People grip this part to push a C19 connector into the back of a server and to pull it out, often blind and in a tight row.

- Datum: the connector's front face, depths rearward. The inlet's rim is at 22 mm, and this part begins there.
- Room behind the rim: 37 x 28 mm, 55 mm long.
- It joins a rigid insert to the cable. The insert has a flange of 29.6 x 21.6 mm from 23.7 to 25.3 mm, then a skirt of about 26.3 x 18.6 mm to 33.5 mm, with windows of 20 x 4 mm above and below.
- A rigid cap shuts the insert's pockets at 26.3 mm and keeps the melt from the contacts' leaves. Its fins part the crimps and cores, and end at 48 mm in a fork 17.6 mm wide and about 8 mm high, whose prongs stand 11 mm apart astride the jacket.
- The crimps of three contacts, and their cores, lie between 26 and 46 mm. They must be sealed and spared any pull.
- The cable has a 7.8 mm PVC jacket, which ends at 46 mm.
- Loads: 60 N on the cord, up to 60 N to unplug, repeated bending where the cable leaves.
- 200,000 a year.

I mould it in soft PVC straight over the wired insert and the jacket. PVC fuses to PVC, so the jacket holds over the 24 mm to the rear end: 60 N makes only 60 / (π x 7.8 x 24) = 0.1 MPa. At the other end the melt runs through the insert's windows and locks behind its flange. It also fills the room round crimps and cores, so little pull reaches a contact.

The shoulder is 33 x 24.5 mm, which leaves about 1.5 mm of skin over the flange. Behind it the body narrows to a waist of 21.5 x 18.5 mm, then steps out to a collar of 26 x 21 mm. Fingers find the waist by touch and pull on the collar. A shallow groove marks the top and the bottom.

Four ribs shrink from 17 x 16 to 13 x 12.5 mm along a sleeve 1.2 mm thick, so the stiffness falls off toward the cable and the bend spreads. The body ends 48 mm behind the rim. It parts on the cable's axis, with 1.5° of draft.

The part in build123d (millimetres):

```python
"""Connector body."""

import math
from functools import cache
from build123d import *

DRAFT = 1.5
FINE_DRAFT = 0.5
PLAY = 0.1
GATE_STUB = 0.6  # depth of the pocket that takes the stub of a gate, in the piece that is moulded over it
CABLE_D = 7.8
JACKET, CORE_D, STRIPPED_L = 0.9, 2.75, 5
CORES = [  # live, neutral and earth (green and yellow): colour, angle in the jacket, points that draw it aside in plug and connector
    ("brown plastic", 150, [(0, -3.5, -16)], [(-5.5, 39, 5)]),
    ("blue plastic", 30, [(-7, -2.5, -8)], [(5.5, 39, 5)]),
    ("#8cb820 plastic", 270, [(-9.5, -4.5, -17.5), (1, -0.5, -11)], [(4, 40.5, -3.5)]),  # it has the most slack
]
STRIP_T, CRIMP = 0.6, [0.75, (90, 0.45), 0.05, (180, 0.3), 0.15]
BARREL_L, CORE_LIFT = 4, 1.2  # the barrel's length; the core's axis over the crimp's origin
HEART = (1.5, 2)  # radius and length of the room between the cores, where they leave the jacket side by side
RELIEF_D, RIB_EDGE = 10.2, 0.5
NOSE_W, NOSE_H, NOSE_L, NOSE_R, NOSE_EDGE = 28, 20, 22, 3, 0.6
SLOT_PITCH = 13
SLOT_OFFSET = 8
GRIP_ROWS = [(19, 33, 24.5), (23, 33, 24.5), (27, 33, 24.5), (31, 31.5, 24), (35, 28, 22.5), (39, 24, 20), (43, 21.5, 18.5), (47, 21, 18)]  # y, width, height
GRIP_R = 3.5
GRIP_FLANGE = (44, 49.5, 26, 21, GRIP_R)
GRIP_GROOVE = (22, 2.4, 0.6, 28)  # length, width, depth, y
CONNECTOR_RIBS = [(48.5, 55, 17, 16, 6), (57, 60, 16, 15, 6), (62, 65, 14.5, 14, 6), (67, 70, 13, 12.5, 5.5)]
KEY_Y, KEY_L, KEY_H = 23.7, 1.6, 0.8
INSERT_L, SEAT, SEAT_R, SKIRT_WALL = 33.5, (23.5, 15.8), 1.5, 1.4
WINDOW_W, WINDOW_L, WINDOW_Y, FIN_BARB = 20, 4, 29, 0.4  # the bar behind each window is the spring that the cap's barb lifts
COVER_T, ENTRY = 3, (3.6, 2.4)  # the notch by which a contact's neck comes in: its width, and its reach past the contact's axis
FIN_T, FIN_R, FIN_END, SIDE_FIN_PITCH, FIN_GAP = 2, 1, 39, 15.6, 1
FORK_T, FORK_END, FORK_TIP, FORK_GAP, CONNECTOR_JACKET_Y = 3.2, 48, (17.6, 13), 11, 46
CONTACT_T, CONTACT_R, WEB_X, BOX_W, BOX_GAP, BOX_Y, BOX_L = 0.8, 1, -5, 9, 2.8, 17.8, 5.4
LEAF_W, LEAF_R, LEAF_ROOT_R, LEAF_LEAN, LEAF_FLARE = 4, 1.2, 1, 5, 30
LEAF = [1.2, (LEAF_LEAN, LEAF_R), 8, (-LEAF_LEAN - LEAF_FLARE, LEAF_R), 1.5]  # the throat is 1.4 wide; a blade bends each leaf with 9 N, to 300 MPa at most
NECK_L, NECK_WING, FUNNEL_L = 3.3, 0.2, 1.2
BOX_WING, WEB_FLAT = BOX_W - CONTACT_T - CONTACT_R, BOX_GAP - 2 * CONTACT_R
CELLS_L = BOX_Y + BOX_L + PLAY
COVER_Y = CELLS_L + COVER_T
BARREL_Y = BOX_Y + BOX_L + NECK_L + FUNNEL_L
BARB_Y = WINDOW_Y + WINDOW_L / 2 - PLAY
COVER = (SEAT[0] - 2 * PLAY, SEAT[1] - 2 * PLAY)
SLOTS = [(-SLOT_PITCH / 2, SLOT_OFFSET / 2), (SLOT_PITCH / 2, SLOT_OFFSET / 2), (0, -SLOT_OFFSET / 2)]  # live, neutral, earth
CONTACTS = [Pos(x, 0, z) * Rot(Y=0 if x < 0 else 180) for x, z in SLOTS]
CONTACT_CRIMPS = [place * Pos(WEB_X + CONTACT_T - STRIP_T, BARREL_Y + BARREL_L / 2) * Rot(Y=90) for place in CONTACTS]
INSERT_GATE = (NOSE_W / 2 + KEY_H, KEY_Y + KEY_L / 2, 0)
UP = (Align.CENTER, Align.CENTER, Align.MIN)


def across(y):
    """The plane square to the cable's axis at y; it looks toward the connector's face."""
    return Plane.XZ.offset(-y)


def strip(t, start, heading, moves):
    """The section of a bent strip. A move is a straight length, or a bend: (angle, inside radius)."""
    with BuildSketch() as section:
        with BuildLine():
            at, ahead = Vector(start), Vector(1, 0).rotate(Axis.Z, heading)
            for move in moves:
                edge = JernArc(at, ahead, move[1] + t / 2, move[0]) if isinstance(move, tuple) else Line(at, at + ahead * move)
                at, ahead = edge @ 1, edge % 1
        trace(line_width=t)
    return section.sketch


def channel(moves, t=STRIP_T):
    """A strip that is bent up alike on both sides of its floor."""
    with BuildSketch() as section:
        add(strip(t, (0, t / 2), 0, moves))
        mirror(about=Plane.YZ)
    return section.sketch


def open_barrel(floor, radius, t=STRIP_T):
    """The moves of a crimp barrel as it is stamped: a U with as much metal as the closed crimp."""
    girth = channel(CRIMP, t).area / t
    return [floor / 2, (90, radius), (girth - floor) / 2 - math.pi / 2 * (radius + t / 2)]


def drafted_section(w, h, r):
    """A rounded rectangle whose sides lean in from the parting line."""
    x = w / 2 - h / 2 * math.tan(math.radians(DRAFT))
    with BuildSketch() as section:
        Polygon((w / 2, 0), (x, h / 2), (-x, h / 2), (-w / 2, 0), (-x, -h / 2), (x, -h / 2), align=None)
        fillet(section.vertices().filter_by(lambda v: abs(v.Y) > 1), r)
    return section.sketch


def between(y0, y1):
    """The room between two faces across the axis, which lean in from the parting line."""
    with BuildPart() as room:
        with BuildSketch(), Locations((0, (y0 + y1) / 2)):
            Rectangle(2 * NOSE_W, abs(y1 - y0))
        extrude(amount=NOSE_H, both=True, taper=DRAFT)
    return room.part


def rib(y0, y1, w, h, r, edge=RIB_EDGE):
    with BuildPart() as part:
        with BuildSketch(across((y0 + y1) / 2)):
            add(drafted_section(w, h, r))
        extrude(amount=abs(y1 - y0), both=True)
        add(between(y0, y1), mode=Mode.INTERSECT)
        split(bisect_by=Plane.XY)
        fillet([e for f in part.faces() if abs(f.normal_at().Y) > 0.9 for e in f.edges() if e.center().Z > 0.01], edge)
        mirror(about=Plane.XY)
    return part.part


def strain_relief(ribs):
    """Ribs on a sleeve, smaller toward the cable."""
    first, last = sum(ribs[0][:2]) / 2, sum(ribs[-1][:2]) / 2
    with BuildPart() as relief:
        with Locations(across((first + last) / 2)):
            Cylinder(RELIEF_D / 2, abs(last - first))
        for row in ribs:
            add(rib(*row))
    return relief.part


def jacket_end(y0, y1, z=0):
    with BuildPart() as end:
        with Locations(Pos(0, (y0 + y1) / 2, z) * Rot(90, 0, 0)):
            Cylinder(CABLE_D / 2, abs(y1 - y0))
    return end.part


def spot(place, *point):
    return (place * Pos(*point)).position


def way(place, *direction):
    return (spot(place, *direction) - place.position).normalized()


def core_path(crimp, via, jacket, angle):
    """A core's axis from its crimp to its place in the jacket's end."""
    start, end = spot(crimp, 0, STRIPPED_L / 2, CORE_LIFT), spot(jacket * Rot(Y=-angle), (CABLE_D - CORE_D) / 2 - JACKET, 0, 0)
    lead = (end - start).length / 3
    return Bezier(start, start + way(crimp, 0, 1, 0) * lead, *via, end - Vector(0, math.copysign(lead, end.Y), 0), end)


CONNECTOR_CORES = [core_path(crimp, via, Pos(0, CONNECTOR_JACKET_Y), angle) for crimp, (_, angle, _, via) in zip(CONTACT_CRIMPS, CORES)]


def wire(path, d, bore=0):
    with BuildPart() as swept:
        with BuildSketch(Plane(path @ 0, z_dir=path % 0)):
            Circle(d / 2)
            if bore:
                Circle(bore / 2, mode=Mode.SUBTRACT)
        sweep(path=path)
    return swept.part


@cache
def make_stripped_end():
    """The bare strands of a core, as the crimp has pressed them."""
    with BuildPart() as strands:
        with BuildSketch(across(0)):
            add(Face(channel(CRIMP).face().inner_wires()[0]))
        extrude(amount=STRIPPED_L / 2, both=True)
    return strands.part


@cache
def make_socket_contact(crimped=True):
    """A channel whose flanges run on as two leaves in front, and through a neck into a crimp barrel behind."""
    *corner, wing = open_barrel(WEB_FLAT, CONTACT_R, CONTACT_T)
    neck, barrel = [*corner, NECK_WING], CRIMP if crimped else [*corner, wing]
    web = Pos(WEB_X, 0) * Rot(Z=-90)
    with BuildPart() as contact:
        for y, length, moves in (BOX_Y, BOX_L, [*corner, BOX_WING]), (BOX_Y + BOX_L, NECK_L, neck), (BARREL_Y, BARREL_L, barrel):
            with BuildSketch(across(y)):
                add(web * channel(moves, CONTACT_T))
            extrude(amount=length, dir=(0, 1, 0))
        for y, moves in (BARREL_Y - FUNNEL_L, neck), (BARREL_Y, barrel[:3]):
            with BuildSketch(across(y)):
                add(web * channel(moves, CONTACT_T))
        loft(ruled=True)
        with BuildSketch(Plane.YZ):
            add(strip(CONTACT_T, (BOX_Y, (BOX_GAP + CONTACT_T) / 2), 180, LEAF))
            mirror(about=Plane.XZ)
        extrude(amount=LEAF_W / 2, both=True)
        front = contact.edges().filter_by(Axis.Z).filter_by_position(Axis.Y, BOX_Y - PLAY, BOX_Y + PLAY)
        fillet(front.filter_by(lambda e: abs(e.center().X) < LEAF_W / 2 + PLAY), LEAF_ROOT_R)
    return contact.part


def insert_outside():
    """The nose, at its standard size where it leaves the body, a flange that keys it, and a skirt round the crimps."""
    grow = 2 * (KEY_Y - NOSE_L) * math.tan(math.radians(FINE_DRAFT))
    with BuildPart() as nose:
        with BuildSketch(across(KEY_Y)):
            RectangleRounded(NOSE_W + grow, NOSE_H + grow, NOSE_R)
        extrude(amount=KEY_Y, taper=FINE_DRAFT)
        chamfer(nose.edges().group_by(Axis.Y)[0], NOSE_EDGE)
        with BuildSketch(across(KEY_Y + KEY_L)):
            RectangleRounded(NOSE_W + 2 * KEY_H, NOSE_H + 2 * KEY_H, NOSE_R + KEY_H)
        extrude(amount=KEY_L)
        with BuildSketch(across(INSERT_L)):
            RectangleRounded(SEAT[0] + 2 * SKIRT_WALL, SEAT[1] + 2 * SKIRT_WALL, SEAT_R + SKIRT_WALL)
        extrude(amount=INSERT_L - KEY_Y - KEY_L, taper=-FINE_DRAFT)
    return nose.part


def cap_seat():
    with BuildPart() as seat:
        with BuildSketch(across(CELLS_L)):
            RectangleRounded(*SEAT, SEAT_R)
        extrude(amount=INSERT_L - CELLS_L, dir=(0, 1, 0), taper=-FINE_DRAFT)
    return seat.part


def insert_windows():
    """They catch the cap's barbs, and the body locks through them."""
    with BuildPart() as windows:
        with Locations((0, WINDOW_Y, SEAT[1] / 2)):
            Box(WINDOW_W, WINDOW_L, 2 * NOSE_H, align=UP)
        mirror(about=Plane.XY)
    return windows.part


@cache
def make_connector_cap():
    """A cover that shuts the pockets round the contacts' necks. Its fins part the crimps, which the body pots."""
    neck_x = -WEB_X - CONTACT_T - CONTACT_R - NECK_WING - PLAY / 2
    with BuildSketch() as entry:  # for the earth contact, from below
        with Locations((neck_x, ENTRY[1])):
            Rectangle(ENTRY[0], SLOT_OFFSET, align=(Align.MIN, Align.MAX))
        fillet(entry.vertices().sort_by(Axis((0, 0, 0), (1, 1, 0)))[-1], FIN_R)
    with BuildPart() as cap:
        with BuildSketch(across(COVER_Y)) as fins:
            Rectangle(NOSE_W, FORK_T)
            Rectangle(FIN_T, NOSE_H)
            with GridLocations(SIDE_FIN_PITCH, 0, 2, 1):
                Rectangle(FIN_T, NOSE_H / 2, align=(Align.CENTER, Align.MAX))
            fillet(fins.vertices().filter_by(lambda v: abs(v.Y) < FORK_T and abs(v.X) < COVER[0] / 2), FIN_R)
        extrude(amount=FORK_END - COVER_Y, dir=(0, 1, 0), taper=FINE_DRAFT)
        with Locations((0, FORK_END)):
            Box(FORK_GAP, 2 * (FORK_END - FIN_END), NOSE_H, mode=Mode.SUBTRACT)
        for y, size in (COVER_Y, [side - 2 * FIN_GAP for side in COVER]), (FORK_END, FORK_TIP):
            with BuildSketch(across(y)):
                Rectangle(*size)
        loft(ruled=True, mode=Mode.INTERSECT)
        with BuildSketch(across(COVER_Y)):
            Rectangle(NOSE_W, NOSE_H)
        extrude(amount=COVER_T)
        fillet(cap.faces().filter_by(Plane.XZ).sort_by(Axis.Y)[1].inner_wires()[0].edges(), FIN_R)
        with BuildSketch(across(CELLS_L)):
            RectangleRounded(*COVER, SEAT_R)
            live, neutral, earth = (Pos(*slot) for slot in SLOTS)
            side = neutral * mirror(entry.sketch, Plane.XZ, mode=Mode.PRIVATE)
            add([earth * entry.sketch, side, mirror(side, Plane.YZ, mode=Mode.PRIVATE)], mode=Mode.SUBTRACT)
            with Locations(*SLOTS):  # a nose fills each neck
                RectangleRounded(-2 * (WEB_X + CONTACT_T) - PLAY, BOX_GAP - PLAY, CONTACT_R)
        extrude(amount=FORK_END - CELLS_L, dir=(0, 1, 0), mode=Mode.INTERSECT)
        with BuildSketch(Plane.YZ):
            z = COVER[1] / 2
            Polygon((BARB_Y, z / 2), (BARB_Y, z + FIN_BARB), (BARB_Y - 0.3, z + FIN_BARB), (COVER_Y, z), (COVER_Y, z / 2), align=None)
            mirror(about=Plane.XZ)
        extrude(amount=FIN_T / 2 - PLAY, both=True)
    return cap.part


def connector_outside():
    with BuildPart() as body:
        for y, *size in GRIP_ROWS:
            with BuildSketch(across(y)):
                add(drafted_section(*size, GRIP_R))
        loft()
        add(between(NOSE_L, GRIP_FLANGE[1]), mode=Mode.INTERSECT)
        add([rib(*GRIP_FLANGE, edge=1.2), strain_relief(CONNECTOR_RIBS)])
        length, width, depth, y = GRIP_GROOVE
        with BuildSketch(Plane.XY.offset(GRIP_ROWS[0][2] / 2 - depth)), Locations((0, y)):
            SlotOverall(length, width)
        groove = extrude(amount=2 * depth, taper=-20, mode=Mode.SUBTRACT)
        mirror(groove, about=Plane.XY, mode=Mode.SUBTRACT)
    return body.part


def connector_core():
    """All that stands in the body's mould and is potted by it, with the gaps at crimps and cores that are too narrow for the melt."""
    with BuildPart() as core:
        add(insert_outside())
        add([split(cap_seat(), across(COVER_Y), keep=Keep.BOTTOM, mode=Mode.PRIVATE), insert_windows()], mode=Mode.SUBTRACT)
        add([make_connector_cap(), jacket_end(CONNECTOR_JACKET_Y, CONNECTOR_RIBS[-1][1])])
        for contact, crimp, path in zip(CONTACTS, CONTACT_CRIMPS, CONNECTOR_CORES):
            add([contact * make_socket_contact(), crimp * make_stripped_end(), wire(path, CORE_D)])
        with Locations(*[place * Pos(WEB_X, (COVER_Y + INSERT_L) / 2) for place in CONTACTS[:2]]):
            Box(CONTACT_T + 2 * PLAY, INSERT_L - COVER_Y, BOX_GAP)
        with Locations(across(CONNECTOR_JACKET_Y)):
            Cylinder(*HEART, align=UP)
        with Locations(INSERT_GATE):
            Box(2 * GATE_STUB, KEY_L, 4.2)
    return core.part


with BuildPart() as body:
    add(connector_outside())
    add(connector_core(), mode=Mode.SUBTRACT)

result = body.part
```
